- Links the torch clamp of a welding robot to the disc above it, and must keep the torch's aim when parts are changed.
- Datum: the torch's axis and the disc's seat; heights downward.
- Disc: the column's end stands on the seat, against a step 28 mm from the torch's axis. Two M5 screws come from above, 18 mm apart, with a 4 mm dowel midway, all on a line that passes 34.5 mm from that axis.
- Clamp: a flat back, 28 mm from the axis, between depths of 70 and 102. Two M5 threads at depths 78 and 94; two 4 mm dowels, seen from the torch: one at depth 75, 7.5 mm to the right, and one at depth 97, 7.5 mm to the left.
- Load: a knock of 100 N on the nozzle, 395 mm below the seat.
- Heat and spatter from the arc.
- 600 a year.

A knock on the nozzle bends the column about its thin side with 100 × 0.395 = 40 N m. A bar 30 × 13 mm takes that at 40,000 / (30 × 13² / 6) = 47 MPa, which 6061-T6 holds easily. The 13 mm also leaves 4 mm of metal on either side of the M5 threads in its end.

The column is 102 mm long, so it ends level with the clamp. It is milled from flat bar with 2 mm corners. One broad face lies on the clamp's back and, higher up, against the disc's step, so a single face sets the torch's distance.

Screws only clamp here; the dowels carry the aim. The end has a tight dowel hole, and the face has two with a slight play for the clamp's pins. The clamp's screws pass through 5.5 mm holes from the open side, where a key reaches them.

The model, in CadQuery:

```python
"""Holder column. The z axis is the torch's and points up; the disc's seat is at z = -180, and forward is -y."""

import cadquery as cq

REAM_ROOM = 0.6  # the drill goes so much deeper than the reamer
PITCH = {5: 0.8}
CLEARANCE = {5: 5.5}

DISC_Z = -182
CLAMP_Z = (-282, -250)
CLAMP_HALF = 28
COLUMN_W = 30
COLUMN_T = 13
COLUMN_TOP = (0, CLAMP_HALF + COLUMN_T / 2, DISC_Z + 2)  # it butts against a step in the disc
COLUMN_BOLTS = [(x, 0) for x in (-9, 9)]
SADDLE_BOLTS = [(0, sum(CLAMP_Z) / 2 + z) for z in (-8, 8)]
DOWEL_D, DOWEL_L, DOWEL_PLAY = 4, 10, 0.02
SADDLE_DOWELS = [(s * 7.5, sum(CLAMP_Z) / 2 + s * 11) for s in (-1, 1)]

front = cq.Workplane("XZ", origin=(0, CLAMP_HALF, 0))
top = cq.Workplane("XY", origin=COLUMN_TOP)

height = COLUMN_TOP[2] - CLAMP_Z[0]
piece = (
    front.center(0, CLAMP_Z[0] + height / 2)
    .rect(COLUMN_W, height)
    .extrude(-COLUMN_T)
    .edges("|Y")
    .fillet(2)
)

# saddle screws
piece = piece.copyWorkplane(front).pushPoints(SADDLE_BOLTS).hole(CLEARANCE[5])

# saddle dowels
d, depth = DOWEL_D + DOWEL_PLAY, DOWEL_L / 2 + 0.5
piece = (
    piece.copyWorkplane(front)
    .pushPoints(SADDLE_DOWELS)
    .cboreHole(d - 0.25, d, depth, depth + REAM_ROOM)
)

# column screws
piece = (
    piece.copyWorkplane(top)
    .pushPoints(COLUMN_BOLTS)
    .cboreHole(5 - PITCH[5], 5, 11.5, 11.5 + 2 * PITCH[5])
)

# column dowel
piece = (
    piece.copyWorkplane(top)
    .pushPoints([(0, 0)])
    .cboreHole(DOWEL_D - 0.25, DOWEL_D, DOWEL_L / 2, DOWEL_L / 2 + REAM_ROOM)
)

result = piece
```
